In a hand pipette's volume counter, the lowest dial shows single microlitres and drives the carry to the next dial. Heights are from the dial's foot.

- It turns with an 8 mm screw, one turn for 10 µL, anticlockwise from above as the volume rises, while the screw slides through it by 17.6 mm. The screw has a keyway 2 mm wide whose floor lies 3 mm from the axis.
- Readable to 0.2 µL against a fixed pointer at its foot, opposite the carry pinion.
- The carry pinion's axis is 8.4 mm away: eight teeth, module 0.6, hub 3.3 mm across. Four long teeth reach down to 3.9 mm and four short ones to 5.1 mm, and the pinion can lift by 0.4.
- Once a turn the pinion must move by exactly 90°. Otherwise it must be locked.
- The next dial starts at 6 mm. The housing's bore is 14.2 mm.
- 50,000 a year.

The fine teeth and ticks repeat on every piece, so I mould the dial, in acetal, which slides well on steel.

The bore is 8.2 mm. A key 1.8 mm wide reaches in to a radius of 3.2, which leaves 0.1 mm at each flank and 0.2 at the keyway's floor. Its play is 1.6° each way, or 0.04 µL, well under a tick.

The rim's radius is 6.35 mm, so it clears the pinion's hub by 0.4. Two long pinion teeth lie on this rim and can't turn. In the top 1.2 mm stand two carry teeth, 18° apart, which move the pinion by two of its eight teeth: 90°. A notch between them, one step lower, lets the long tooth through at that moment only.

Fifty ticks give 0.2 µL each and stand 0.8 mm apart. They are 0.9 mm tall, and 1.6 at whole microlitres. Without figures the ten long ticks would look alike and no single microlitre could be read, so the digits 0 to 9 are laser-marked, 1.6 mm tall, between 1.8 and 3.4 mm; the pinion's teeth rub only above 3.9. Each stands upright over a long tick, with 0 over the one that meets the pointer as the carry ends and the rest following clockwise from above. Plain acetal marks faintly, so I take a white grade made for laser marking, on which the digits come out dark. The dial is 5.9 mm high, 0.1 short of its neighbour.

CAD program (CadQuery, mm):

```python
"""Units dial."""

import math
import cadquery as cq

PLAY = 0.2  # running fits of moulded pieces, on the diameter
SCREW_D = 8
KEY_W, KEYWAY_R = 2, 3
MODULE = 0.6
DIAL_TEETH = 20
BACKLASH = 0.1
DIAL_R = 6.35
DIAL_H = 5.9
TOOTH_H = 1.2
TICKS = 50


def polar(r, angle):
    return (r * math.cos(angle), r * math.sin(angle))


def flank(teeth, tip):
    """Radii and half angles of an involute tooth, from its base to its tip."""
    base, pressure = MODULE * teeth / 2 * math.cos(math.radians(20)), math.radians(20)

    def half(r):
        roll = math.acos(min(base / r, 1))
        return (math.pi / 2 - BACKLASH / MODULE) / teeth + math.tan(pressure) - pressure - math.tan(roll) + roll

    return [(r, half(r)) for r in (base, (base + tip) / 2, tip)]


def tooth(teeth, tip):
    """An involute tooth along +x, standing on the centre."""
    left, right = ([polar(r, side * half) for r, half in flank(teeth, tip)] for side in (1, -1))
    return (
        cq.Workplane("XY")
        .lineTo(*left[0])
        .threePointArc(left[1], left[2])
        .threePointArc((tip, 0), right[2])
        .threePointArc(right[1], right[0])
        .close()
    )


def root_r(teeth):
    return MODULE * (teeth / 2 - 1.25)


def dial(foot):
    """The drum from the height foot up, with the two carry teeth and, between them, the notch that unlocks the pinion."""
    rim, half_pitch = DIAL_H - TOOTH_H, 180 / DIAL_TEETH
    root = root_r(DIAL_TEETH)
    carry = cq.Workplane("XY", origin=(0, 0, rim)).circle(root).extrude(TOOTH_H)
    for way in (1, -1):
        one = tooth(DIAL_TEETH, DIAL_R).extrude(TOOTH_H).rotate((0, 0, 0), (0, 0, 1), way * half_pitch)
        carry = carry.union(one.translate((0, 0, rim)))

    # the notch runs between the facing flanks of the carry teeth, down to their root
    sides = [(r, math.radians(half_pitch) - half) for r, half in flank(DIAL_TEETH, DIAL_R)]
    low, high = ([polar(r, way * angle) for r, angle in sides] for way in (-1, 1))
    notched = (
        cq.Workplane("XY", origin=(0, 0, rim - TOOTH_H))
        .moveTo(*low[2])
        .threePointArc(low[1], low[0])
        .lineTo(*polar(root, -sides[0][1]))
        .threePointArc((root, 0), polar(root, sides[0][1]))
        .lineTo(*high[0])
        .threePointArc(high[1], high[2])
        .threePointArc((-DIAL_R, 0), low[2])
        .close()
        .extrude(TOOTH_H)
    )
    return (
        cq.Workplane("XY", origin=(0, 0, foot))
        .circle(DIAL_R)
        .extrude(rim - TOOTH_H - foot)
        .union(notched)
        .union(carry)
    )


def dial_turn(digit):
    """A dial's notch passes the pinion between 9 and 0."""
    return 180 + 36 * (digit - 9.5)


key = cq.Workplane("XY").box(2, KEY_W - PLAY, DIAL_H, centered=(False, True, False)).translate((KEYWAY_R + PLAY, 0, 0))
bore = cq.Workplane("XY").circle((SCREW_D + PLAY) / 2).extrude(DIAL_H).cut(key)
units = dial(0).cut(bore)

# a tick for each 0.2 microlitres, longer at whole ones; the first meets the pointer as the carry ends
for k in range(5):
    ticks = (
        cq.Workplane("XY")
        .polarArray(DIAL_R - 0.15 + 1 / 2, -dial_turn(0) + k * 360 / TICKS, 360, TICKS // 5)
        .rect(1, 0.24)
        .extrude(0.9 if k else 1.6)
    )
    units = units.cut(ticks)

# the digits 0 to 9 are laser-marked after moulding, each over its long tick at the angle -dial_turn(digit)

result = units
```
